Each of the 24 teeth of a drone motor's stator needs a winding of six turns, a number set by the motor's speed per volt, so 120,000 a year. Measured from the motor axis, the coated slot is open from 21.85 to 29.55 mm radius; the tooth is 3.7 mm wide over its coat, the stack 10 mm high, the next tooth stands 15 degrees on and carries the same winding, and there is 4.7 mm of room above the stack. It carries 30 A in bursts and about 11 A in steady flight, cooled by air, and both ends must come out below, where the wire runs on to other teeth.

Loss falls with wire section, so I look for the thickest wire that fits in one layer. Six turns climbing along the tooth take 5.5 pitches plus one wire. With 1.1 mm wire at 1.15 mm pitch that is 7.4 mm of the 7.7 mm available. A 1.2 mm wire at 1.25 mm pitch needs 8.1 mm and doesn't go in. Near the slot's floor the 1.1 mm wire also just clears the winding on the next tooth.

The wire is enamelled copper, wound directly round the tooth. Its end turns are half circles that rise 3 mm above the stack, inside the room there. Both ends point down and stand 2 mm below the stack.

The wire is about 208 mm long, so its resistance is 0.0172 × 0.208 / 0.95 = 3.8 mΩ at 20 °C, and 3.8 × 1.31 = 5.0 mΩ with the copper at 100 °C. Hot, that is 4.5 W while 30 A flows and 0.6 W at 11 A, so only the bursts heat it much.

The part in CadQuery (millimetres):

```python
"""Coil. Six turns round one tooth; both ends point down."""

import math
import cadquery as cq

TOOTH_W = 3.2
SHEET = 0.2
SHEETS = 50
STACK_H = SHEET * SHEETS
COAT = 0.25
WIRE_D, TURNS, WIRE_PITCH, COIL_X, COIL_TAIL = 1.1, 6, 1.15, 22.6, 2
COIL_Y = (TOOTH_W + WIRE_D) / 2 + COAT
COIL_LEGS = [(COIL_X + k * WIRE_PITCH / 2, COIL_Y if k % 2 else -COIL_Y) for k in range(2 * TURNS)]

bend = math.dist(*COIL_LEGS[:2]) / 2
edges = []
for k, (x, y) in enumerate(COIL_LEGS):
    foot = cq.Vector(x, y, -COIL_TAIL if k in (0, 2 * TURNS - 1) else 0)
    head = cq.Vector(x, y, STACK_H)
    start, end = (head, foot) if k % 2 else (foot, head)
    edges.append(cq.Edge.makeLine(start, end))
    if k < 2 * TURNS - 1:
        bx, by = COIL_LEGS[k + 1]
        z, crown = (0, -bend) if k % 2 else (STACK_H, STACK_H + bend)
        edges.append(
            cq.Edge.makeThreePointArc(end, cq.Vector((x + bx) / 2, 0, crown), cq.Vector(bx, by, z))
        )
path = cq.Wire.assembleEdges(edges)

result = (
    cq.Workplane("XY", origin=(*COIL_LEGS[0], -COIL_TAIL))
    .circle(WIRE_D / 2)
    .sweep(path)
)
```
